Two identical upright plates, inner faces 40 mm apart, brace the camera support at a drone's nose. Positions are (forward, up) in mm, from where the battery's front meets the rack's floor.

Cross bars with M3 threads in their ends join the plates at (11, 6), on the floor, and at (11, 69) and (27, 69), under the camera's yoke at height 75. Two M3 spacers, also 40 long, tie the plates near their front; place them to suit.

The camera hangs on dampers ahead. Its underside begins at (48, 33), rises forwards at 14° and can sink 2 mm. Behind it, square to that underside, stands its cradle's wall, 3 thick and 36 high. The lens, 58 across for its first 17 mm and up to 64 below, is centred on (81, 41).

In a landing at three times the weight, the camera pushes each plate down with 40 N at (27, 69). The battery, 74 high, may also run forward against the plates' rear edges, 29 N on each. Weight counts. 120 a year.

Loads arrive at a few points, so a triangulated frame does the work of a full plate with less metal. I laser cut it from 3 mm 6061-T6, with struts 3.5 mm wide and 9 mm bosses round the bar holes. Windows too small to cut cleanly stay shut.

The rear upright is the battery's stop. A diagonal meets it 44 mm up, so the longest free length is about 42 mm. That length takes some 17 N of the 29 N, and 17 × 42 / 8 on a 3 × 3.5 mm section is about 15 MPa.

Two struts run from the yoke's bars down to one joint behind the camera, and from there into the lower frame; they carry the 40 N.

The front ends in a nose 8 mm wide that follows the camera's 14° slope, 3.5 mm beneath its body. The camera can sink its 2 mm freely, and the nose would catch it if it went further. Both spacers sit in this nose, 19 mm apart.

CAD program (FreeCAD, mm):

```python
"""Camera truss, drawn from the drone's axis on the ground: x runs aft, y up, and the brief's datum lies at (-95, 82)."""

import math
import FreeCAD as App
import Part
from FreeCAD import Vector

sin = lambda a: math.sin(math.radians(a))
cos = lambda a: math.cos(math.radians(a))
ARM_Z = 180
M3_CLEAR = 3.2
CLAMP_H = 18
PLATE_T = 2
HUB_FLOOR = ARM_Z - CLAMP_H
HUB_UNDER = HUB_FLOOR - PLATE_T
POST_L = 78
RACK_Z = HUB_UNDER - POST_L
JACKET_FRONT = -95
CAMERA_AT, CAMERA_TILT = (-176, 0, 123), 14
TRUSS_T = 3
STRUT_W = 3.5
TRUSS_NOSE, TRUSS_KNEE, TRUSS_HIGH, TIES = (29, -7.5), (45, -7.5), (47, 27), ((37, -7.5), (56, -7.5))
BAR_X = -106
BROW_X = -122
BAR_H = 12
YOKE_T = 3
YOKE_Z = HUB_UNDER - YOKE_T


def turned(point, angle):
    """A point of the plane, turned about the origin."""
    return point[0] * cos(angle) - point[1] * sin(angle), point[0] * sin(angle) + point[1] * cos(angle)


def moved(points, x=0, y=0):
    return [(p[0] + x, p[1] + y) for p in points]


def strut(a, b, width):
    """A square-ended bar from a to b; discs round off the nodes."""
    length = math.dist(a, b)
    x, y = (a[1] - b[1]) / length * width / 2, (b[0] - a[0]) / length * width / 2
    corners = [*moved([a, b], -x, -y), *moved([b, a], x, y)]
    points = [Vector(*p, 0) for p in corners]
    return Part.Face(Part.makePolygon(points + points[:1])).extrude(Vector(0, 0, TRUSS_T))


def disc(point, radius):
    return Part.makeCylinder(radius, TRUSS_T, Vector(*point, 0))


def from_camera(point):
    """A point (x, z) of the camera's side view, in the aircraft's."""
    return moved([turned(point, -CAMERA_TILT)], CAMERA_AT[0], CAMERA_AT[2])[0]


BARS = ((BAR_X, RACK_Z + BAR_H / 2), (BAR_X, YOKE_Z - BAR_H / 2), (BROW_X, YOKE_Z - BAR_H / 2))
TRUSS_HOLES = {M3_CLEAR: [*BARS, *map(from_camera, TIES)]}


def truss_body():
    nose, knee, high, low = map(from_camera, (TRUSS_NOSE, TRUSS_KNEE, TRUSS_HIGH, TIES[1]))
    back = JACKET_FRONT - STRUT_W / 2  # the upright is the battery's end stop
    toe, heel, waist, head = (-114, RACK_Z + STRUT_W / 2), (back, RACK_Z + STRUT_W / 2), (back, 126), (back, YOKE_Z - STRUT_W / 2)
    foot, top, brow = BARS
    parts = [strut(nose, low, 8), disc(nose, 4)]
    for a, b in ((knee, high), (knee, toe), (low, toe), (low, heel), (low, waist), (high, waist), (high, top), (high, brow), (brow, top), (top, head), (toe, heel), (heel, head)):
        parts.append(strut(a, b, STRUT_W))
    parts += [disc(p, STRUT_W / 2) for p in (high, toe, heel, head)]
    parts += [disc(p, 4.5) for p in (low, *BARS)]
    frame = parts[0].multiFuse(parts[1:]).removeSplitter()

    # windows too small to cut stay shut
    base = next(f for f in frame.Faces if f.BoundBox.ZMax < 0.01)
    outer = base.OuterWire
    windows = [Part.Face(w) for w in base.Wires if not w.isSame(outer)]
    up = Vector(0, 0, TRUSS_T)
    truss = Part.Face(outer).extrude(up)
    for window in windows:
        if window.Area > 25:
            truss = truss.cut(window.extrude(up))
    return truss


flat = truss_body()
for d, places in TRUSS_HOLES.items():
    for place in places:
        flat = flat.cut(disc(place, d / 2))

result = flat.removeSplitter()
Part.show(result)
```
